Each end of a motor's stator tooth needs a cap that the coil is wound over. Take z = 0 at the end of the steel stack; radii are from the motor axis.

The tooth's stem is 7.2 mm wide from radius 27.3 to 39.6. Its tip is 11.6 mm wide, with shoulders that slope 20° toward the axis, and ends at radius 25.6; the yoke lies outside 39.6. There is a 2 mm hole at radius 41.2. Insulating film, 0.35 mm thick, covers the sides of the stem and stands 2.7 mm past the stack.

The coil is 0.8 mm wire, six layers deep near the yoke and two near the tip, pulled tight. At the motor's rear end a circuit board rests on the caps at z = 10.5. The housing's bore is at radius 43.8.

Everything is later potted in epoxy. The winding runs at up to 131 °C, and protection trips at 150. Quantity: 192,000 a year.

PPS with 40% glass stays stiff at 150 °C and fills thin walls, and 192,000 a year suits injection moulding. The mould parts on the face that lies on the stack.

The wire crosses a bridge as wide as the stem and 3.7 mm high. Its top edges have a 1 mm radius, which spares the enamel and leaves 2.7 mm of straight flank, exactly what the film covers. The bridge is hollowed from below to 1.5 mm walls, so it doesn't sink.

An inner wall 7.5 mm high and an outer one 10.5 mm high keep the coil in place. Six layers reach about 8.1 mm, so the board on the outer wall clears the wire. The inner wall follows the tip but stays 0.2 mm back from the bore.

A foot on the yoke carries a 1.8 mm peg, which places the cap. With 0.2 mm of play in its hole the peg doesn't grip, and the cap can turn about it, so the winding fixture must hold the cap down and square until the wire does. The foot ends at radius 43, clear of the housing.

CAD program (build123d, mm):

```python
"""Tooth insulator."""

import math
from build123d import *

STATOR_BORE = 51.2
TOOTH_W, NECK_X, YOKE_X, TIP_W, TIP_SLOPE = 7.2, 27.3, 39.6, 11.6, 20
PEG_AT = 41.2
LINER_T = 0.35
BRIDGE_H, BRIDGE_R, BRIDGE_WALL = 3.7, 1, 1.5
INNER_WALL_H, OUTER_WALL_H, OUTER_WALL_T, OUTER_WALL_W = 7.5, 10.5, 1.5, 19
FOOT_W, FOOT_END, FOOT_H, PEG_D, PEG_L = 5, 43, 1.8, 1.8, 2.5


def slope(angle):
    return math.tan(math.radians(angle))


def outline(corners, plane=Plane.XY):
    """A closed sketch through (u, v) corners; a third number rounds that corner."""
    anticlockwise = sum(a[0] * b[1] - b[0] * a[1] for a, b in zip(corners, [*corners[1:], corners[0]])) > 0
    with BuildSketch(mode=Mode.PRIVATE) as sketch:
        Polygon(*[c[:2] for c in (corners if anticlockwise else corners[::-1])], align=None)
        for u, v, radius in (c for c in corners if len(c) == 3):
            fillet(sketch.vertices().sort_by_distance((u, v, 0))[0], radius)
    return plane * sketch.face()


TIP_X = NECK_X - (TIP_W - TOOTH_W) / 2 * slope(TIP_SLOPE)


def tip_corners(side):
    return [(NECK_X, side * TOOTH_W / 2, 0.2), (TIP_X, side * TIP_W / 2), (STATOR_BORE / 2 - 3, side * TIP_W / 2)][::side]


with BuildPart() as cap:
    # the bridge that the wire is wound over, between an inner and an outer wall
    extrude(outline([(-TOOTH_W / 2, 0), (TOOTH_W / 2, 0), (TOOTH_W / 2, BRIDGE_H, BRIDGE_R), (-TOOTH_W / 2, BRIDGE_H, BRIDGE_R)], Plane.YZ.offset(NECK_X - 0.4)), amount=YOKE_X - NECK_X + 0.8)
    with BuildSketch():
        add(outline([(c[0], c[1]) for c in (*tip_corners(-1), *tip_corners(1))]))
        Circle(STATOR_BORE / 2 + 0.2, mode=Mode.SUBTRACT)
    extrude(amount=INNER_WALL_H, taper=0.7)
    with BuildSketch():
        with Locations((YOKE_X + OUTER_WALL_T / 2, 0)):
            RectangleRounded(OUTER_WALL_T, OUTER_WALL_W, 0.4)
    extrude(amount=OUTER_WALL_H, taper=0.7)
    fillet([edge for edge in cap.edges() if abs(edge.center().X - YOKE_X) < 0.1 and 0.1 < edge.center().Z < BRIDGE_H + 0.1], LINER_T)
    with BuildSketch():
        with Locations(((NECK_X + YOKE_X) / 2, 0)):
            RectangleRounded(YOKE_X - NECK_X - 1, TOOTH_W - 2 * BRIDGE_WALL, 0.8)
    extrude(amount=BRIDGE_H - BRIDGE_WALL, taper=2, mode=Mode.SUBTRACT)
    fillet(cap.faces().filter_by(Plane.XY).filter_by_position(Axis.Z, BRIDGE_H - BRIDGE_WALL - 0.01, BRIDGE_H - BRIDGE_WALL + 0.01).edges(), BRIDGE_WALL / 3)
    # foot and peg
    with BuildSketch():
        with Locations(((YOKE_X + 0.5 + FOOT_END) / 2, 0)):
            RectangleRounded(FOOT_END - YOKE_X - 0.5, FOOT_W, 0.5)
    extrude(amount=FOOT_H)
    with BuildSketch():
        with Locations((PEG_AT, 0)):
            Circle(PEG_D / 2)
    extrude(amount=-PEG_L)
    chamfer(cap.edges().sort_by(Axis.Z)[0], 0.3)

result = cap.part
```
